At the end of each drone arm is an aluminium housing with a motor on top and a speed controller inside. This piece closes it from below.

Datum: the middle of the housing's inner edge, y pointing outward. The housing is 44 mm wide, with straight sides to y = 91 and a rounded end that reaches 99 in the middle. Its inner corners are cut off by 2.5 mm. M3 threads are at (±18, 4.5) and (±17.5, 88).

The motor's four screws lie on the diagonals, 12.5 to 17.5 mm from (0, 50), and a key must reach them with the cover on. The controller needs air, and cable ties should be able to hold it near both ends. A small lamp sits at the tip, with three leads 6.5 mm apart on y = 92.

It carries only the controller, under 100 g. Make 1,200 a year, for outdoor use.

With so little load, nearly half of the cover can be an opening. A 30 × 64 mm window, centred at y = 47, lets air to the controller and a key to all four motor screws, which lie at most 12.4 mm off the centreline. But the controller is tied across that window, and a 2.5 mm key gets past it only if it is narrow: under about 15 mm for screws 12.5 mm from the motor's centre, and under 22 mm for screws at 17.5 mm. With a wider one the cover misses this need: tighten the motor before the cover goes on, and take the cover off to reach the screws again. No other window cures this, for the controller itself stands in the key's way. That leaves a choice to the lead engineer: allow only controllers under these widths, or accept that the cover comes off for the motor's screws. A 7 mm rim is left along each side.

I rout it from 1.5 mm phenolic laminate. It is light, which counts at the end of an arm, and it insulates the controller tied to it. The outline follows the housing's edge, rounded end included, so nothing stands out to catch grass.

The four screw holes are 3.2 mm. The tightest leaves 2.4 mm of sheet to the edge, enough for a cover that only has to stay on. Four more of 3.2 mm, at (±13.5, 10) and (±13, 83.5), take the cable ties, just beyond the window's ends. The usual narrowest tie, 2.5 × 1 mm, measures 2.7 mm across its corners, so a 2.5 mm hole would be 0.2 mm too small. Three 2.5 mm holes pass the lamp's leads.

The part in build123d (millimetres):

```python
"""Box cover."""

from build123d import *

M3_CLEAR = 3.2
PLATE_CORNER = 2
BOX_W = 44
BOX_L = 91
BOX_CROWN = 8
BOX_CHAMFER = 2.5
COVER_T, COVER_SCREWS = 1.5, ((18, 4.5), (17.5, 88))
COVER_WINDOW_W, COVER_WINDOW_L, COVER_WINDOW_AT = 30, 64, 47
COVER_TIE_HOLES, COVER_TIE_HOLE_D = ((13.5, 10), (13, 83.5)), 3.2  # a 2.5 x 1 tie measures 2.7 across its corners
COVER_LAMP_AT, COVER_LAMP_PITCH, COVER_LAMP_HOLE_D = 92, 6.5, 2.5
SIDES = (1, -1)


def paired(points):
    """Each place, left and right."""
    return [(side * x, back) for x, back in points for side in SIDES]


def box_outline(side=0.0, root=0.0):
    """The box's plan, with y from the root toward the crown; side and root take the walls off."""
    half = BOX_W / 2
    crown_r = (half**2 + BOX_CROWN**2) / (2 * BOX_CROWN)
    with BuildSketch() as outline:
        with Locations((0, BOX_L + BOX_CROWN - crown_r)):
            Circle(crown_r - side)
            Rectangle(BOX_W, BOX_L, align=(Align.CENTER, Align.MAX))
        with Locations((0, root)):
            Rectangle(BOX_W - 2 * side, 2 * BOX_L, align=(Align.CENTER, Align.MIN), mode=Mode.INTERSECT)
        if not side:
            chamfer(outline.vertices().group_by(Axis.Y)[0], BOX_CHAMFER)
            fillet([v for v in outline.vertices() if abs(v.Y - BOX_L) < 0.01], BOX_CHAMFER)
    return outline.sketch


LAMP_HOLES = [(k * COVER_LAMP_PITCH, COVER_LAMP_AT) for k in (-1, 0, 1)]

with BuildPart() as cover:
    with BuildSketch():
        add(box_outline())
        with Locations((0, COVER_WINDOW_AT)):
            RectangleRounded(COVER_WINDOW_W, COVER_WINDOW_L, PLATE_CORNER, mode=Mode.SUBTRACT)
        with Locations(paired(COVER_SCREWS)):
            Circle(M3_CLEAR / 2, mode=Mode.SUBTRACT)
        with Locations(paired(COVER_TIE_HOLES)):
            Circle(COVER_TIE_HOLE_D / 2, mode=Mode.SUBTRACT)
        with Locations(LAMP_HOLES):
            Circle(COVER_LAMP_HOLE_D / 2, mode=Mode.SUBTRACT)
    extrude(amount=COVER_T)

result = cover.part
```
